We need the rear half of a tilting camera's housing, with its pivots, for 50,000 drones a year. It turns from level to straight down.

Datum: tilt axis; x forward, y left, z up.
- Front half: meets it at x 3, outline 19.6 × 15 with 5.2 corners, wall 1.2. Four ribs in it, one at the middle of each side, reach into this piece to x 1.8 and centre the two.
- Camera module: 8.5 square, rear face at x 4.4, pushed back against this piece. Its lead, 1 mm thick with a plug on, has to leave through the right pivot.
- Right bearing: y −9.9 to −15.8, its bore narrowing from 4.87 at the mouth to 4.74 at the closed end. A slit 1.6 wide along its upper rear lets the lead out.
- Left: a gear from y 10.2 to 12.8 on a 4 mm round with flats 3 apart, which brings 15 mN m; outside it a bearing of 3.15 bore, y 13.1 to 15.8.
- Behind, a servo housing stands at x −8.2. Above, a plate at z 9.5, from which two dampers hang down to z 8.55, at x −4.5, y ±7.

The servo housing is the tight neighbour. A square tail, 6 behind the axis and 7.5 below it, would sweep a radius of 9.6 and strike at 8.2. With the tail's edges rounded by 4.9 the sweep shrinks to 7.7.

The lead can't be threaded, since its plug is on. So the right trunnion, 4.6 across, has a channel 1.6 wide that is open to the front, through the housing's side as well. The lead is laid in before the halves are joined. The trunnion ends at y −12.6, which leaves the lead 3.2 of the bearing's length to turn out through the slit.

The channel costs the halves their centring on one side. It takes away the wall that the front half's right rib should bear on: the rib's end is 1.04 wide, the channel 1.6. As drawn, nothing stops the front half from slipping to the right before the glue sets. The front half must have two such ribs there instead of one, at z ±1.5, which bear on the wall above and below the channel and leave the lead its way between them.

On the left, one stepped shaft does two jobs: the 4 mm part with its flats carries the gear, and a 2.95 stub beyond it runs in the bearing, ending at y 15.4.

Two posts, 1.9 across, rise from the back wall to x 4.4 and hold the module against the front half. The piece is an ABS moulding with 1.2 mm walls, pulled backward and parted through the trunnions, so the pivots need no slides.

The part in OpenSCAD (millimetres):

```openscad
// Camera back.

$fn = 96;

WALL = 1.2;
DRAFT = 0.7;
CAMERA_W = 19.6;
CAMERA_H = 15;
CAMERA_R = 5.2;
CAMERA_BACK = -6;
CAMERA_SEAM = 3;
SENSOR_X = 4.4;
CHEEK_Y = 13.1;
CAP_Y = 17;
TRUNNION_D = 4.6;
STUB_D = 3;
KEY_D = 4;
KEY_FLATS = 3;
GEAR_Y = 10.2;
GEAR_T = 2.6;

// A round boss or core pin, d across at z0, narrowing toward z1.
module post(x, y, z0, z1, d, draft = DRAFT) {
    height = abs(z1 - z0);
    translate([x, y, z0])
        mirror([0, 0, z1 < z0 ? 1 : 0])
            cylinder(h = height, r1 = d / 2, r2 = d / 2 - height * tan(draft));
}

// Drawn as (y, z) and raised along x.
module forward() {
    rotate([90, 0, 90]) children();
}

// Drawn as (x, z) and raised along -y.
module across() {
    rotate([90, 0, 0]) children();
}

module rod(x, z, y0, y1, d, draft = 0) {
    across() post(x, z, -y0, -y1, d, draft);
}

// Half the section through a corner of the skin, about the corner's axis.
module corner_profile(wall) {
    draft = 1;
    front_draft = wall > 0 ? -0.6 : 0.6;
    r = CAMERA_R - wall;
    back = CAMERA_BACK + wall;
    front = CAMERA_SEAM + wall;
    edge = CAMERA_R - 0.3 - wall;
    edge_x = r + back * tan(draft) - edge * tan((90 - draft) / 2);
    steps = 32;
    polygon(concat(
        [[0, back]],
        [for (i = [0 : steps])
            let (a = -90 + (90 - draft) * i / steps)
            [edge_x + edge * cos(a), back + edge + edge * sin(a)]],
        [[r, 0], [r - front * tan(front_draft), front], [0, front]]
    ));
}

module camera_back_skin(wall = 0) {
    forward() hull()
        for (y = [-1, 1], z = [-1, 1])
            translate([y * (CAMERA_W / 2 - CAMERA_R), z * (CAMERA_H / 2 - CAMERA_R), 0])
                rotate_extrude() corner_profile(wall);
}

module keyed_shaft(y0, y1) {
    intersection() {
        rod(0, 0, y0, y1, KEY_D);
        translate([-KEY_FLATS / 2, y0 - 1, -5])
            cube([KEY_FLATS, y1 - y0 + 2, 10]);
    }
}

// Through the right trunnion, open to the front: the lead is laid in with its plug on.
module lead_channel() {
    y0 = CAMERA_W / 2 - 2.2;
    across() translate([0, 0, y0])
        linear_extrude(CAP_Y - y0)
            offset(r = 0.79) offset(delta = -0.79)
                translate([-0.8, -0.8]) square([CAMERA_SEAM + 1.8, 1.6]);
}

difference() {
    union() {
        camera_back_skin();
        rod(0, 0, 0.9 - CAMERA_W / 2, 0.5 - CHEEK_Y, TRUNNION_D);
        keyed_shaft(CAMERA_W / 2 - 0.9, GEAR_Y + GEAR_T + 0.1);
        rod(0, 0, GEAR_Y, CAP_Y - 1.6, STUB_D - 0.05);
    }
    camera_back_skin(WALL);
    lead_channel();
}
for (z = [3, -3])
    forward() post(0, z, CAMERA_BACK + 0.7, SENSOR_X, 1.9);
```
